This is the outer half of a toy robot's left shin and foot, one rigid body that houses a roller drive.

Datum: x outward from the leg's middle plane, where the inner half meets it; y backward from the waist axis; z from the floor. Positions are (y, z).
- Knee block: 18 mm thick, radius 14, bore 7.35, at (−17, 99), turning ±12°.
- Link pin: 3 × 16 mm dowel at (−2, 89), held here from x = 5 inward; its link starts at x = −3.3 and pushes with 30 N.
- Two 2 mm axles, 38 mm long and centred on x = 0, at (5, 12.5) and (−44, 12.5). Tyres: 25 mm across as moulded, 25.8 mm once stretched on their rims, out to x = 9.
- Gearbox: back face at x = 6.65, with a 4.9 mm locating ring at (−13.3, 53.6).
- The inner half's 2.3 mm screws: (−17, 99), (4.5, 56.5), (−37.5, 36.5), (−65.3, 12.6), (14.2, 31).

A press on the head puts 14 N on the rear axle's outer end. The robot must not tip over toe or heel. 100,000 a year.

Everything in this foot goes in sideways, so the half is an open tray. I mould it in ABS with a 1.6 mm wall, pulled toward its side. All posts stand along the pull.

At the knee a 7.2 mm journal carries the block, with 9.2 mm of room from the middle plane. The link pin gets a post that reaches past the joint to x = −3.2, so 8.2 mm of the dowel is gripped and the link pushes close to its root.

Each axle end lies in a blind 2.2 mm socket. 14 N on about 2 × 2.4 mm is 3 MPa. A 4.6 mm peg enters the gearbox's ring and stops 0.1 mm short of its back. Five bosses with 3.8 mm spigots line up the inner half.

The sole is 5 mm up, with windows for the tyres. Against tipping there is a skid under the toe, 1.5 mm off the floor, and one at the heel, 0.9 mm off. The stretched tyres lift both by up to 0.4 mm, so the robot leans at most 6° forward or 4° back before a skid lands. The round ankle cap is ornament.

The part in FreeCAD (millimetres):

```python
"""Left outer shin."""

import math

import FreeCAD as App
import Part
from FreeCAD import Vector

FRONT = App.Placement(Vector(0, 0, 0), App.Rotation(Vector(1, 0, 0), 90))  # u = x, v = z, levels toward the front
SIDE = App.Placement(Vector(0, 0, 0), App.Rotation(Vector(1, 1, 1), 120))  # u = y, v = z, levels toward the left
WALL, DRAFT, PIN_DRAFT, LEAST_DRAFT = 1.6, 1.2, 0.7, 0.55
GAP = 0.1  # between pieces that lie in each other
PIN_TIGHT = 0.02
PILOT_D = 1.8
PILOT_DEPTH = 19.5
BOSS_D = 5
TUBE_D = 7.2
SPIGOT_D = 3.8
SPIGOT = 0.8
LEG_X = 43
KNEE = (-17, 99)
SHIN = [(3, -36, 13, 22.8, 7, 22.6), (42, -36.6, 12.5, 21.6, 4, 20.5), (76, -40.5, 11.5, 18.9, -5, 9.8), (87, -39, 10.5, 17.5, -8, 5), (94, -32.6, 8, 14.5, -10, 0.5)]
TOE = [(3, -69.6, 24.6, 0), (19, -69.2, 24.3, 0), (30, -66.5, 23, -2), (38, -60.5, 18.5, -10), (42, -52, 11.5, -20), (43.2, -44, 5, -28)]  # height, front, half width, back
SOLE_Z, WELT_PLAN = 5, [(2.6, -70.7, 3.2), (12.8, -70.2, 9.2), (25.7, -57.9, 10.3), (24.4, -10, 25), (24.2, 23.4, 19), (1, 24, 10)]
WELT_TOP = [(-80, 0), (35, 0), (35, 16), (3, 16), (-5, 22.3), (-39.5, 22.3), (-47, 13.3), (-80, 13.3)]
WELT_TOE = [(-1, 0), (16, 0), (14.6, 13), (10.6, 17.8), (-1, 18)]
ANKLE, ANKLE_CAP = (-5, 30), [(16.6, 19.5), (16.2, 21.4), (12.2, 25.5), (10.4, 25.5), (9.2, 23.9), (0, 24.2)]  # (radius, level)
CHEEK_R, CHEEK_FACE_R, CHEEK_OUT, CHEEK_SLOT = 12, 9.4, 17, (14.5, 1.6, 0.9, 28)  # slot: length, width, depth, slope
BOOT_SCREWS = [KNEE, (4.5, 56.5), (-37.5, 36.5), (-65.3, 12.6), (14.2, 31)]  # the last, in the heel
SKIDS, SKID = [(-62, 1.5, 0.8), (23.1, 0.9, 0)], (5, 1.6, 0.8)  # (y, height over the floor, length of the rear ramp); half width, length, length of the front ramp. The heel's ends flush with the heel
ROLLER_Y = 5
IDLER_Y = -44
ROLLER_SET = 2.5
TYRE_D = 25
TYRE_W = 13
AXLE_D = 2
AXLE = 38
AXLE_SEAT = 16.3
KNEE_R = 14
KNEE_W = 9
LINK_SET = (15, -10)
LINK_X = (35.9, 39.7)
LINK_PIN_D, LINK_PIN, LINK_PIN_SINK, KNEE_POST_D = 3, 16, 5, 5.6  # the link's pin: diameter, length, how far it reaches outward past the middle plane; and its post
CASE_WALL = 1.3
CASE_FLOOR = -7.6
FOOT_LEAN, FOOT_SET, CASE_PEG, CASE_PEG_D = 24, 4.75 - ROLLER_SET, 45, 4.6  # the foot's gear case leans forward; its motor lies this far off the foot's middle


def both(half):
    """A whole outline from its right half."""
    return [*half, *((-u, v, r) for u, v, r in reversed(half))]


def outline(corners, level=0):
    """A closed spline round corners (u, v, radius), listed anticlockwise."""
    poles = []
    for a, b in zip(corners, [*corners[1:], corners[0]]):
        p, q = Vector(a[0], a[1], level), Vector(b[0], b[1], level)
        run = (q - p).Length
        room = min(1, 0.92 * run / (a[2] + b[2]) / 0.55)
        near, far = 0.55 * a[2] * room / run, 0.55 * b[2] * room / run
        free = 1 - near - far
        poles += [p + (q - p) * t for t in (near, near + min(1.5 * near, free / 3), 1 - far - min(1.5 * far, free / 3), 1 - far)]
    edges = []
    ends = [4 * round(k * len(corners) / 4) + 1 for k in range(5)]
    for first, last in zip(ends, ends[1:]):  # in quarters, which meet without a crease
        a, b, *between, c, d = (poles[k % len(poles)] for k in range(first - 1, last + 2))
        run = [(a + b * 4 + between[0]) / 6, (b * 2 + between[0]) / 3, *between, (c * 2 + between[-1]) / 3, (between[-1] + c * 4 + d) / 6]
        knots = [float(k) for k in range(first, last + 1)]
        curve = Part.BSplineCurve()
        curve.buildFromPolesMultsKnots(run, [4] + [1] * (len(knots) - 2) + [4], knots, False, 3)
        edges.append(curve.toShape())
    return Part.Wire(edges)


def polygon(corners, level=0):
    """A closed outline in straight lines."""
    points = [Vector(corner[0], corner[1], level) for corner in corners]
    return Part.makePolygon([*points, points[0]])


def normals(corners):
    return [Vector(b[1] - a[1], a[0] - b[0], 0).normalize() for a, b in zip(corners, [*corners[1:], corners[0]])]


def inset(corners, by):
    """The outline with its sides moved inward: by one distance, or by one for each side."""
    by = by if isinstance(by, list) else [by] * len(corners)
    out, ways = [], normals(corners)
    for k, (u, v, r) in enumerate(corners):
        a, b, mean = ways[k - 1], ways[k], (by[k - 1] + by[k]) / 2
        step = (a + b) * (mean / (1 + a.dot(b))) + (b - a) * ((by[k] - by[k - 1]) / 2 / max(1 - a.dot(b), 0.25))
        out.append((u - step.x, v - step.y, r and max(r - mean * a.cross(b).z, 0.4)))
    return out


def hollowed(rows, wall):
    """The rows of the room behind a wall."""
    out, last = [], len(rows) - 1
    for k, (level, corners) in enumerate(rows):
        (low, below), (high, above) = rows[max(k - 1, 0)], rows[min(k + 1, last)]
        gain = [Vector(b[0] - a[0], b[1] - a[1], 0) for a, b in zip(below, above)]
        leans = [math.atan2(-way.dot(gain[i] + gain[(i + 1) % len(gain)]) / 2, high - low) for i, way in enumerate(normals(corners))]
        drop = wall * sum(map(math.sin, leans)) / len(leans)
        drop = {0: -wall, last: wall}.get(k, drop)
        sides = [wall * min(max((1 - drop / wall * math.sin(a)) / math.cos(a), 0.3), 2.5) for a in leans]
        out.append((level - drop, inset(corners, sides)))
    return out


def flowing(rows):
    """More rows, on curves that pass through the given ones and never overshoot them; they lie closest at the ends."""
    flat = [(level, *(value for corner in corners for value in corner)) for level, corners in rows]
    steps = []
    for a, b in zip(rows, rows[1:]):
        moves = [math.dist(p[:2], q[:2]) for p, q in zip(a[1], b[1])]
        steps.append(math.hypot(b[0] - a[0], sum(moves) / len(moves)))
    rates = [[(v - u) / h for u, v in zip(a, b)] for a, b, h in zip(flat, flat[1:], steps)]
    slopes = [rates[0], *([2 * p * q / (p + q) if p * q > 0 else 0 for p, q in zip(a, b)] for a, b in zip(rates, rates[1:])), rates[-1]]
    out = [rows[0]]
    for k, h in enumerate(steps):
        count = 8 if k in (0, len(steps) - 1) else max(2, round(h / 4))
        for t in ((i + 1) / count for i in range(count)):
            r = [(1 + 2 * t) * (1 - t) ** 2 * a + t * (1 - t) ** 2 * h * p + t * t * (3 - 2 * t) * b + t * t * (t - 1) * h * q
                 for a, b, p, q in zip(flat[k], flat[k + 1], slopes[k], slopes[k + 1])]
            out.append((r[0], list(zip(r[1::3], r[2::3], r[3::3]))))
    return out


def body(rows, wall=0):
    """A loft through rows (level, corners), or with wall the room inside it."""
    rows = hollowed(rows, wall) if wall else rows
    return Part.makeLoft([outline(corners, level) for level, corners in flowing(rows)], True, False, False, 8)


def slab(points, low, high, at, draft=0):
    """A sharp-cornered outline raised from low to high, and narrowing that way."""
    if draft:
        corners = inset([(u, v, 0) for u, v in points], abs(high - low) * tan(draft))
        solid = Part.makeLoft([polygon(points, low), polygon(corners, high)], True, True)
    else:
        solid = Part.Face(polygon(points, low)).extrude(Vector(0, 0, high - low))
    return solid.transformed(at.toMatrix())


def rib(u0, u1, v0, v1, low, high, at=SIDE, draft=DRAFT):
    """A block that has these sizes at high, and widens toward its root at low."""
    return slab([(u0, v0), (u1, v0), (u1, v1), (u0, v1)], high, low, at, -draft)


def turned(profile, spot):
    """A profile of (radius, level) revolved about the side plane's normal through spot."""
    points = [Vector(r, 0, z) for r, z in profile]
    solid = Part.Face(Part.makePolygon([*points, points[0]])).revolve(Vector(0, 0, 0), Vector(0, 0, 1), 360)
    place = SIDE * App.Placement(Vector(spot[0], spot[1], 0), App.Rotation(Vector(0, 0, 1), 37))
    return solid.transformed(place.toMatrix())


def post(d, low, high, spot, draft=PIN_DRAFT, lead=0):
    """A round post or hole, d across at high, which widens toward low; lead chamfers its tip."""
    tip = [(d / 2, high - math.copysign(lead, high - low)), (d / 2 - lead, high)] if lead else [(d / 2, high)]
    return turned([(0, low), (d / 2 + abs(high - low) * tan(draft), low), *tip, (0, high)], spot)


def slot(span, r, level):
    """A round-ended outline with its centres span apart."""
    a = span / 2
    return Part.Wire([
        Part.LineSegment(Vector(-a, -r, level), Vector(a, -r, level)).toShape(),
        Part.Arc(Vector(a, -r, level), Vector(a + r, 0, level), Vector(a, r, level)).toShape(),
        Part.LineSegment(Vector(a, r, level), Vector(-a, r, level)).toShape(),
        Part.Arc(Vector(-a, r, level), Vector(-a - r, 0, level), Vector(-a, -r, level)).toShape(),
    ])


def oval(width, height, low, high, spot, draft=DRAFT, turn=0):
    """A round-ended bar that has these sizes at high, and widens toward low."""
    rings = ((low, abs(high - low) * tan(draft)), (high, 0))
    solid = Part.makeLoft([slot(width - height, height / 2 + more, level) for level, more in rings], True, True)
    place = SIDE * App.Placement(Vector(spot[0], spot[1], 0), App.Rotation(Vector(0, 0, 1), turn))
    return solid.transformed(place.toMatrix())


def tan(degrees):
    return math.tan(math.radians(degrees))


def polar(radius, degrees, centre=(0, 0)):
    return centre[0] + radius * math.cos(math.radians(degrees)), centre[1] + radius * math.sin(math.radians(degrees))


def boss(spot, far, d=BOSS_D):
    """The post that takes a screw's thread; it stands from the wall at far to the seam."""
    return post(d, far, 0, spot)


def spigot(spot):
    """The boss's tip, which reaches past the seam and locates the other half."""
    return post(SPIGOT_D, 1, -SPIGOT, spot, lead=0.3)


def bore(d, mouth, end, spot):
    """A cored hole, d across at its mouth, with the least draft."""
    return post(d, end, mouth, spot, -LEAST_DRAFT)


def pin_lead(d, mouth, spot, deep=0.4):
    """The lead-in of a pin's hole, which runs outward from its mouth."""
    return turned([(0, mouth - 0.1), (d / 2 + deep + 0.1, mouth - 0.1), (d / 2 - 0.1, mouth + deep + 0.1), (0, mouth + deep + 0.1)], spot)


def pilot(spot, far):
    """It goes on past the screw's tip and cores the post down to the wall, as far as a core pin can reach."""
    return bore(PILOT_D + 0.05, -1, min(far, PILOT_DEPTH), spot)


def under(skin, spot, depth=2.4):
    """The level that lies depth under the skin at spot."""
    line = Part.makeLine(Vector(-1, *spot), Vector(100, *spot))
    return max(vertex.X for vertex in skin.common(line).Vertexes) - depth


def roof(z, x=0):
    """All that lies under a ridge along y, which gives a level top its draft."""
    return slab([(x - 60, z - 200), (x + 60, z - 200), (x + 60, z - 60 * tan(PIN_DRAFT)), (x, z), (x - 60, z - 60 * tan(PIN_DRAFT))], -100, 100, FRONT)


KNEE_PIN = (KNEE[0] + LINK_SET[0], KNEE[1] + LINK_SET[1])
FORK = KNEE_W + 0.2
AXLES = [(y, TYRE_D / 2) for y in (ROLLER_Y, IDLER_Y)]
CASE_SPOT = polar(CASE_PEG, 90 + FOOT_LEAN, AXLES[0])
CASE_BACK = CASE_WALL - CASE_FLOOR - FOOT_SET  # how far the gear case reaches outward


def sole(wall=0):
    """All that lies under the sole, which rises from the seam for draft."""
    z = SOLE_Z + wall
    return slab([(-40, -10), (40, -10), (40, z + 40 * tan(PIN_DRAFT)), (-40, z - 40 * tan(PIN_DRAFT))], -100, 100, FRONT)


def boot_body(wall=0):
    """Shin, toe cap, ankle cap and knee cheek; with wall, the room inside them."""
    shin = [(z, both([(2, front, 4), (panel, front + 2, 2.2), (w, front + 13, 12), (w, mid, 14), (0.7 * w, back - 0.7, 0.6 * w), (1.5, back, 3)]))
            for z, front, panel, w, mid, back in SHIN]
    toe = [(z, both([(w / 10, front, w / 8), (w / 2, front + w / 50, 0.36 * w), (w, front + w / 2, 0.4 * w), (w - 1, back, w / 2)])) for z, front, w, back in TOE]
    cap, cheek = ANKLE_CAP, [(CHEEK_R + 0.15, FORK - 2), (CHEEK_R, 12.6), (CHEEK_FACE_R, CHEEK_OUT), (0, CHEEK_OUT)]
    if wall:
        cap = [(r - wall, x - wall) for r, x in cap[:2]] + [(cap[2][0], cap[-1][1] - wall - 0.2), (0, cap[-1][1] - wall)]
        cheek = [(CHEEK_R - wall, FORK - 2), (CHEEK_R - wall - 0.1, 11.4), (7.8 - wall, CHEEK_OUT - 1.4 * wall), (0, CHEEK_OUT - 1.4 * wall)]
    boot = body(shin, wall).common(roof(SHIN[-1][0] - wall - 0.1, -1))
    boot = boot.fuse(body(toe, wall).common(roof(TOE[-1][0] - wall - 0.05, -1)))
    boot = boot.fuse(turned([(0, 12), (cap[0][0], 12), *cap], ANKLE))
    boot = boot.fuse(turned([(0, FORK - 2), *cheek], KNEE))
    if not wall:
        welt = Part.Face(outline(both(WELT_PLAN), 3)).extrude(Vector(0, 0, 23))
        welt = welt.common(slab(WELT_TOP, 0, 30, SIDE, DRAFT).fuse(slab(WELT_TOE, 55, 80, FRONT)))
        boot = boot.fuse(welt.cut(post(2 * cap[2][0] - 1, 20, 30, ANKLE, draft=0)))
        boot = boot.fuse(rib(KNEE[0] + KNEE_R + 2, KNEE[0] + KNEE_R + 3.6, 90.5, KNEE[1], -1, KNEE_W + 1))
    boot = boot.cut(sole(wall))
    return boot.common(Part.makeBox(200, 800, 800, Vector(0, -400, -400)))


def knee_fork():
    return post(2 * (KNEE_R + 0.4), -1, FORK, KNEE)


def roller_windows():
    """In the outer half's sole."""
    wide = TYRE_W / 2 + ROLLER_SET + 1.6
    return [rib(y - 12, y + 12, 0, SOLE_Z + 2.6, -1, wide) for y, _ in AXLES]


def boot_blank(skin):
    """The solid half with the skids, the knee's fork and the slot in the knee cap."""
    width, length, ramp = SKID
    skids = []
    for y, low, rear in SKIDS:
        points = [(y - length / 2, low), (y + length / 2, low), (y + length / 2 + rear, SOLE_Z + 0.5), (y - length / 2 - ramp, SOLE_Z + 0.5)]
        skids.append(slab(points, 0, width, SIDE, DRAFT))
    slot_long, slot_wide, slot_deep, slope = CHEEK_SLOT
    half = skin.fuse(skids).removeSplitter()
    return half.cut([knee_fork(), oval(slot_long, slot_wide, CHEEK_OUT + 1, CHEEK_OUT - slot_deep, KNEE, turn=slope)])


def boot_half(skin, posts):
    """The blank hollowed round these posts and the axle seats, with the rollers' windows, its half of the knee journal and the post of the link's pin."""
    seats = [post(5, 30, AXLE_SEAT, spot) for spot in AXLES]
    knee = [post(TUBE_D + 0.8, 20, FORK - 1, KNEE), post(KNEE_POST_D, 20, -1, KNEE_PIN)]
    socket = [(0, AXLE_SEAT - 0.5), (1.9, AXLE_SEAT - 0.5), (AXLE_D / 2 + GAP, AXLE_SEAT + 0.3), (AXLE_D / 2 + GAP, AXLE / 2 + 0.15), (0, AXLE / 2 + 0.15)]
    half = boot_blank(skin).cut(boot_body(WALL).cut([*posts, *seats, *knee]))
    half = half.fuse(boss(KNEE, FORK + 1, d=TUBE_D))
    half = half.cut([turned(socket, spot) for spot in AXLES])
    return half.cut(roller_windows())


def make_left_outer_shin():
    skin = boot_body()
    posts = [*(boss(spot, 30) for spot in BOOT_SCREWS[1:]), post(CASE_PEG_D, 30, CASE_BACK + GAP, CASE_SPOT, lead=0.3)]
    shell = boot_half(skin, posts)
    shell = shell.fuse([spigot(spot) for spot in BOOT_SCREWS])
    shell = shell.fuse(post(KNEE_POST_D - 0.3, 1, LINK_X[1] + GAP - LEG_X, KNEE_PIN))
    shell = shell.cut(post(LINK_PIN_D - PIN_TIGHT, -LINK_PIN, LINK_PIN_SINK, KNEE_PIN, draft=0))
    shell = shell.cut([pin_lead(LINK_PIN_D, LINK_X[1] + GAP - LEG_X, KNEE_PIN), bore(2.4, 0, under(skin, KNEE_PIN), KNEE_PIN)])
    shell = shell.cut([pilot(spot, max(under(skin, spot), 6.6)) for spot in BOOT_SCREWS])
    return shell.cut(post(2.2, 0, under(skin, CASE_SPOT), CASE_SPOT))


result = make_left_outer_shin()
Part.show(result)
```
